- The fixed lower half of a telescopic pole that raises an air-speed probe. Heights count from its lower end.
- Below, it is pressed over a boss 32.34 mm in diameter and 22 mm high, and secured against it 11 mm up, on two opposite sides, where the boss has M4 threads.
- A plastic piston, 31.86 mm in diameter and 25 mm long, slides inside from 22 to 347 mm.
- A guide key, 6 x 3 mm, lies along the bore from 23 to 346 mm, with M3 threads at 38, 138, 233 and 333 mm. It lies a quarter turn from the boss's threads.
- Above, a collar with a 32.02 mm plug, 56 mm long, sits in the open end; its lower face ends the stroke at 347 mm. It is locked 393 mm up, in 3.1 mm holes on two sides.
- A push of 20 N may act 1,268 mm up.
- It stands in an air stream, so it should be slim. Forty a year.

Drawn 6063 tube, 36 x 32 mm, is close to the piston's size as bought. I saw it to 403 mm and hone the bore to H7, which leaves the piston 0.14 mm of play. Honing can only widen the bore, so the tube must come with its bore under 32 mm; I gauge it before sawing.

The lower 23 mm is opened to 32.3 mm, so the boss presses in with 0.04 mm of interference and the running bore stays untouched.

The weakest section is at the two 4.5 mm holes near the foot: 20 N x 1,257 mm / 1,340 mm³ = 19 MPa. A 2 mm wall is therefore plenty.

Four 3.4 mm holes in one line take the key's screws. Near the top, two M3 threads in the wall hold the screws that lock the collar.

The model, in build123d:

```python
"""Outer tube. Stock round tube, honed to H7 for the piston. Its lower end is at z = 22."""

from types import SimpleNamespace as Sizes
from build123d import *

PITCH = {2: 0.4, 3: 0.5, 4: 0.7, 5: 0.8, 6: 1, 8: 1.25, 10: 1.5}
TAP_DRILL = {3: 2.5, 4: 3.3, 5: 4.2, 6: 5, 8: 6.8}
CLEARANCE = {2: 2.4, 3: 3.4, 4: 4.5, 5: 5.5, 6: 6.6, 8: 9}
COUNTERBORE = {3: 6.5, 4: 8, 5: 10, 6: 11, 8: 14}
LEAD_IN = 0.4
POLE = Sizes(x=-30, ties=(118, 373), head_tie=905, stroke=300, outer=36, bore=32, seat=32.3, top=425, inner=22, wall=2, inner_top=975, screw=33, grub=415)  # heights from z = 0, which is 22 below the tube's lower end
POLE_KEY = Sizes(width=6, thick=3, back=15.7, play=0.15, screws=(60, 160, 255, 355))
CASE = Sizes(width=50, height=22, corner=4, pocket=44, pocket_depth=12, boss=22, tight=0.04, bolts=40, shoulder=2, throat=13, relief=18.5, shaft_hole=10, sunk=3.5)
WAYS = {"+X": (1, 0, 0), "-X": (-1, 0, 0), "+Y": (0, 1, 0), "-Y": (0, -1, 0), "+Z": (0, 0, 1), "-Z": (0, 0, -1)}
SIDES = (-1, 1)
CUT = Mode.SUBTRACT


def facing(sign, axis):
    return ("+" if sign > 0 else "-") + axis


def on(face, level, spots=((0, 0),), along=None):
    """Places on a face, their z pointing out of it; a spot gives the other two coordinates."""
    k = "XYZ".index(face[1])
    return [Location(Plane((*spot[:k], level, *spot[k:]), x_dir=WAYS.get(along), z_dir=WAYS[face])) for spot in spots]


def on_both(axis, level, spots=((0, 0),), along=None):
    return [place for s in SIDES for place in on(facing(s, axis), s * level, spots, along)]


def spun(points, mode=Mode.ADD):
    """An outline of (radius, z), revolved about Z; a third number at a point rounds that corner."""
    with BuildSketch(Plane.XZ) as outline:
        with BuildLine():
            Polyline([p[:2] for p in points], close=True)
        make_face()
        for r, z, radius in (p for p in points if len(p) == 3):
            fillet(outline.vertices().sort_by_distance((r, z, 0))[0], radius)
    revolve(outline.sketch, Axis.Z, mode=mode)


def turned(start, steps, bore=0, edge=0):
    """Steps of (diameter, the z where it ends); edge, if given, chamfers both ends."""
    points, z = [], start
    for d, end in steps:
        points += [(d / 2, z), (d / 2, end)]
        z = end
    if edge:
        first, last = points[0][0], points[-1][0]
        points = [(first - edge, start), (first, start + edge), *points[1:-1], (last, z - edge), (last - edge, z)]
    spun([(bore / 2, start), *points, (bore / 2, z)])


def hole(places, d, depth, kind="drill"):
    """A hole into each place. Kinds: drill, pointed (with the drill's point), tap, ream, counterbore, countersink, seat (bored H7). Reamed holes and seats have a lead-in."""
    with Locations(*places), Locations((0, 0, -depth / 2)):
        if kind == "countersink":
            Cone(d / 2 - depth, d / 2, depth, mode=CUT)
        else:
            Cylinder(d / 2, depth, mode=CUT)
    if kind == "pointed":
        with Locations(*places), Locations((0, 0, -depth - 0.15 * d)):
            Cone(0, d / 2, 0.3 * d, mode=CUT)
    if kind in ("ream", "seat"):
        hole(places, d + 2 * LEAD_IN, LEAD_IN, "countersink")


def clear(places, m, depth, sunk=0):
    hole(places, CLEARANCE[m], depth)
    if sunk:
        hole(places, COUNTERBORE[m], sunk, "counterbore")


def tapped(places, m, depth, through=False, core="drill"):
    hole(places, m, depth, "tap")
    if not through:
        hole(places, TAP_DRILL[m], depth + 2.5 * PITCH[m], core)


POLE_KEY_HOLES = [(0, z) for z in POLE_KEY.screws]

wall = (POLE.outer - POLE.bore) / 2 + 0.5
with BuildPart() as tube:
    turned(CASE.height, [(POLE.outer, POLE.top)], POLE.bore)
    hole(on("-Z", CASE.height), POLE.seat, CASE.boss + 1, "seat")
    clear(on_both("Y", POLE.outer / 2, [(0, POLE.screw)]), 4, wall)
    clear(on("-X", -POLE.outer / 2, POLE_KEY_HOLES), 3, wall)
    tapped(on_both("Y", POLE.outer / 2, [(0, POLE.grub)]), 3, wall, through=True)

result = tube.part
```
